A transformer's core hangs on flat tie plates. At the middle limb, a pin on each clamp beam holds the plate's end and presses it against the core.

- Datum: the beam's inner face. The tie plate lies 32 to 38 mm from it and has a 29.5 mm hole.
- The pin is fixed to the steel beam for good.
- The plate pulls across the pin with up to 12 kN. The pin pushes on the plate with 10 kN along its axis.
- An M12 clamping bolt in an insulating sleeve, 16 mm outside, passes along the pin's axis.
- Alternating current of up to 1,443 A passes between the upper beams, so the pin must not heat in its field.
- Indoors, up to 120 °C. Four per transformer, 1,200 a year.

The field rules out ordinary steel, so this is stainless 304, turned from bar and welded to the beam.

A 44 mm body, 32 mm long, ends in a shoulder that meets the plate. Outside the 29.5 mm hole it bears on about 840 mm², so 10 kN gives 12 MPa. Beyond it a 28 mm spigot enters the hole by 5.5 mm. That is 0.5 mm short of the plate's thickness, so the spigot can't touch what lies behind and take the pressure off the shoulder. A 1 mm chamfer leads it in.

The bore is 17 mm, 1 mm over the sleeve. It also takes a mandrel that centres the pin for welding.

The plate pulls about 35 mm from the beam: 12 kN × 35 mm = 420 N·m. On the bored 44 mm section that is 51 MPa. The weld has less section: a 4 mm fillet all round the foot, with a throat of 2.8 mm, sees about 100 MPa, under half of mild steel's yield of 235 MPa.

CAD program (FreeCAD, mm):

```python
"""Centre pin."""

import FreeCAD as App
import Part
from FreeCAD import Vector

STEPS = ((225, 35), (210, 53), (190, 70), (165, 84), (135, 97), (105, 106))  # strip width, half stack
CORE_Y = STEPS[-1][1]
TIE_T = 6
TIE_STRIP_T = 1
TIE_Y = CORE_Y + TIE_STRIP_T + TIE_T
TIE_PIN_D = 44
TIE_SPIGOT_D = 28
TIE_SPIGOT_L = TIE_T - 0.5
TIE_PIN_CHAMFER = 1
WEB_IN = 145
CENTRE_BORE = 17
TIE_PIN_L = WEB_IN - TIE_Y + TIE_SPIGOT_L


def shouldered_pin():
    """Its shoulder presses a tie plate onto the core's joint."""
    pin = Part.makeCylinder(TIE_PIN_D / 2, TIE_PIN_L - TIE_SPIGOT_L)
    pin = pin.fuse(Part.makeCylinder(TIE_SPIGOT_D / 2, TIE_PIN_L)).removeSplitter()
    top = [e for e in pin.Edges if abs(e.CenterOfMass.z - TIE_PIN_L) < 1e-4]
    return pin.makeChamfer(TIE_PIN_CHAMFER, top)


def make_centre_pin():
    """A tie pin that is bored for the centre bolt; a mandrel locates it on its clamp for welding."""
    shank = shouldered_pin()
    bore = Part.makeCylinder(CENTRE_BORE / 2, TIE_PIN_L + 2, Vector(0, 0, -1))
    return shank.cut(bore)


result = make_centre_pin()
Part.show(result)
```
